In the middle of each turning pad of a window cleaning robot sits a fixed cover, 120,000 a year, through which air is sucked in past wet cloth. From the pad's axis on the glass, in mm, it bolts up to the body at z 22 with four screws at (±13.6, ±12), where collars under the body, 5.6 across inside at the top and reaching down to z 20.5, centre its bosses, holds up the inner ring of a bearing (bore 50, lower face z 13.3), and stays inside a collar of the turning disc, 67.4 across between its inner ribs, and clear of that disc's drip ring, radius 29 to 30.2, that reaches down to z 9.6. The disc's underside lies at z 10.7, round a hole of radius 28.3. It also guides a free wheel, 29 across and 15 wide, whose axle lies along x at z 14.5 and can rise 3: two bearing blocks, 7 wide, span x 9.5 to 13.5 on either side and rest at z 11.5, and a magnet 14 across turns at x 18.2 to 21.2. A foam filter 2 thick must fit in the air's way.

One ABS moulding does all of this: it closes the centre, clamps the bearing, guides the wheel and admits the air. It is 66 mm across, which leaves 0.7 mm to the ribs of the turning collar.

A ring wall rises to z 13.3 and presses only on the bearing's inner ring. Outside it, a groove surrounds the drip ring with about 1.4 mm on each side and 0.6 mm below, so drops take a crooked path. The rim stops 0.5 mm under the disc, and the ring wall clears the disc's hole by 0.75 mm, so nothing rubs.

Air enters by a C-shaped slot, radius 21.7 to 26.1, open toward the magnet so that the magnet's bulge has room. Seven bridges across the slot carry its outer rim and back the filter. The wheel passes through an opening of 15.8 x 28.2 mm. Each bearing block slides in a drafted saddle and rests on a narrow rib at z 11.5.

The part in CadQuery (millimetres):

```python
"""Centre cap."""

import math
import cadquery as cq

SIDES = (-1, 1)
DRAFT = 1
RIB_DRAFT = 0.7
PIN_DRAFT = 0.55
BIG_PILOT = 2.3
BIG_BOSS = 5.8
ROOT_R = 0.6
UNDERSIDE = 22
DISC_UNDER = 10.7
BEARING_Z = 13.3
CAP_R, CAP_Z, CAP_FLOOR = 33, 7.5, 9
SLOT_R, SLOT_END = (21.7, 26.1), 44
BULGE_X, BULGE_R, BULGE_Z = (16.5, 24.5), 12.2, 16.7
CAP_SCREWS = [(i * 13.6, j * 12) for i in SIDES for j in SIDES]
CAP_GROOVE = (27.5, 31.7)
FILTER_TOP = 11.6
SLOT_BRIDGES = 7
WHEEL_R = 14.5
WHEEL_W = 15
BUSH_X = (9.5, 13.5)
BUSH_Z = (11.5, 19)
BUSH_W = 7


def polar(radius, angle):
    return radius * math.cos(math.radians(angle)), radius * math.sin(math.radians(angle))


def slope(angle):
    return math.tan(math.radians(angle))


def sleeve(inner, outer, root, tip, draft=DRAFT):
    """A ring wall with these radii at its tip."""
    grow = abs(tip - root) * slope(draft)
    return (
        cq.Workplane("XZ")
        .polyline([(inner - grow, root), (outer + grow, root), (outer, tip), (inner, tip)])
        .close()
        .revolve(360, (0, 0, 0), (0, 1, 0))
    )


def rib(x, width, root, tip, draft=RIB_DRAFT):
    """A drafted block over the range x, centred on y = 0, narrowing from root to tip."""
    return (
        cq.Workplane("XY", origin=((x[0] + x[1]) / 2, 0, root))
        .workplane(invert=tip < root)
        .rect(x[1] - x[0], width)
        .extrude(abs(tip - root), taper=draft)
    )


def open_ring(inner, outer, corner, end=SLOT_END):
    """A C that is open toward the magnet."""
    return (
        cq.Sketch()
        .circle(outer)
        .circle(inner, mode="s")
        .polygon([(0, 0), polar(50, -end), polar(50, end), (0, 0)], mode="s")
        .reset()
        .vertices()
        .fillet(corner)
    )


half, (bush_start, bush_end), guide_top = BUSH_W / 2, BUSH_X, UNDERSIDE - 2

bulge = (
    cq.Workplane("YZ", origin=(BULGE_X[0], 0, BULGE_Z))
    .circle(BULGE_R)
    .extrude(BULGE_X[1] - BULGE_X[0])
    .edges("%CIRCLE")
    .fillet(0.6)
    .cut(
        cq.Workplane("XY", origin=(sum(BULGE_X) / 2, 0, CAP_Z + 0.5))
        .box(20, 3 * BULGE_R, 3 * BULGE_R, centered=(True, True, False))
    )
)

# for the magnet
pocket = (
    cq.Workplane("YZ", origin=(BULGE_X[0] + 1.2, 0, BULGE_Z))
    .circle(BULGE_R - 1.4)
    .extrude(BULGE_X[1] - BULGE_X[0] - 2.4)
    .edges("%CIRCLE")
    .fillet(ROOT_R)
)

saddle = (
    rib((bush_start - 0.2, bush_end + 1.6), 2 * (half + 1.55), CAP_FLOOR - 0.5, guide_top, PIN_DRAFT)
    .cut(rib((bush_start - 1, bush_end + 0.2), 2 * (half + 0.2), guide_top, CAP_FLOOR, PIN_DRAFT))
    .union(rib((bush_start, bush_end + 0.5), 1.4, CAP_FLOOR - 0.5, BUSH_Z[0]))
    .cut(rib((bush_end - 0.5, bush_end + 2), 4, guide_top, WHEEL_R - 2))
)

boss_height = UNDERSIDE - CAP_FLOOR + 0.5
bosses = (
    cq.Workplane("XY", origin=(0, 0, CAP_FLOOR - 0.5))
    .pushPoints(CAP_SCREWS)
    .circle((BIG_BOSS - 0.3) / 2 + boss_height * slope(RIB_DRAFT))
    .extrude(boss_height, taper=RIB_DRAFT)
)

# Cored holes for thread-forming screws
pilots = (
    cq.Workplane("XY", origin=(0, 0, UNDERSIDE))
    .workplane(invert=True)
    .pushPoints(CAP_SCREWS)
    .circle(BIG_PILOT / 2)
    .extrude(UNDERSIDE - CAP_FLOOR, taper=PIN_DRAFT)
)

cap = (
    cq.Workplane("XZ")
    .moveTo(0, CAP_Z)
    .lineTo(CAP_R - 2, CAP_Z)
    .lineTo(CAP_R - 1.6, CAP_Z + 0.4)
    .lineTo(CAP_R - 1, CAP_Z + 0.4)
    .tangentArcPoint((CAP_R, CAP_Z + 1.4), relative=False)
    .lineTo(CAP_R, DISC_UNDER - 0.5)
    .lineTo(CAP_GROOVE[1], DISC_UNDER - 0.5)
    .lineTo(CAP_GROOVE[1], CAP_FLOOR)
    .lineTo(0, CAP_FLOOR)
    .close()
    .revolve(360, (0, 0, 0), (0, 1, 0))
)
# clamps the bearing's inner ring
cap = cap.union(sleeve(SLOT_R[1] + 0.2, CAP_GROOVE[0], CAP_FLOOR - 0.5, BEARING_Z))
cap = cap.union(
    cq.Workplane("XY", origin=(0, 0, CAP_FLOOR))
    .placeSketch(open_ring(SLOT_R[0] - 1.3, SLOT_R[1] + 0.8, 0.5, SLOT_END - 3))
    .extrude(BEARING_Z - 0.5 - CAP_FLOOR, taper=DRAFT)
)
cap = cap.union(saddle).union(saddle.rotate((0, 0, 0), (0, 0, 1), 180)).union(bosses)

# Rounds the edges that lie on the floor
cap = (
    cap.edges()
    .filter(lambda e: all(abs(e.positionAt(t).z - CAP_FLOOR) < 0.001 for t in (0, 0.3, 1)))
    .fillet(ROOT_R)
)

# air inlet
inlet = open_ring(*SLOT_R, 0.8)
cap = cap.cut(
    cq.Workplane("XY", origin=(0, 0, CAP_Z))
    .placeSketch(inlet)
    .extrude(FILTER_TOP - CAP_Z, taper=RIB_DRAFT)
)
cap = cap.cut(
    cq.Workplane("XY", origin=(0, 0, FILTER_TOP))
    .placeSketch(inlet)
    .extrude(BEARING_Z - FILTER_TOP)
)

# carry the rim and back the filter
bridge_start, bridge_end = SLOT_R[0] - 0.9, SLOT_R[1] + 0.6
cap = cap.union(
    cq.Workplane("XY", origin=(0, 0, FILTER_TOP))
    .polarArray(
        (bridge_start + bridge_end) / 2,
        180 - 36 * (SLOT_BRIDGES // 2),
        36 * (SLOT_BRIDGES - 1),
        SLOT_BRIDGES,
    )
    .rect(bridge_end - bridge_start, 1.8)
    .extrude(BEARING_Z - 0.2 - FILTER_TOP)
)

cap = cap.cut(
    cq.Workplane("XY", origin=(0, 0, CAP_Z))
    .rect(WHEEL_W + 0.8, 2 * WHEEL_R - 0.8)
    .extrude(CAP_FLOOR - CAP_Z)
    .edges("|Z")
    .fillet(0.8)
)
cap = cap.union(bulge).cut(pocket).cut(pilots)

result = cap
```
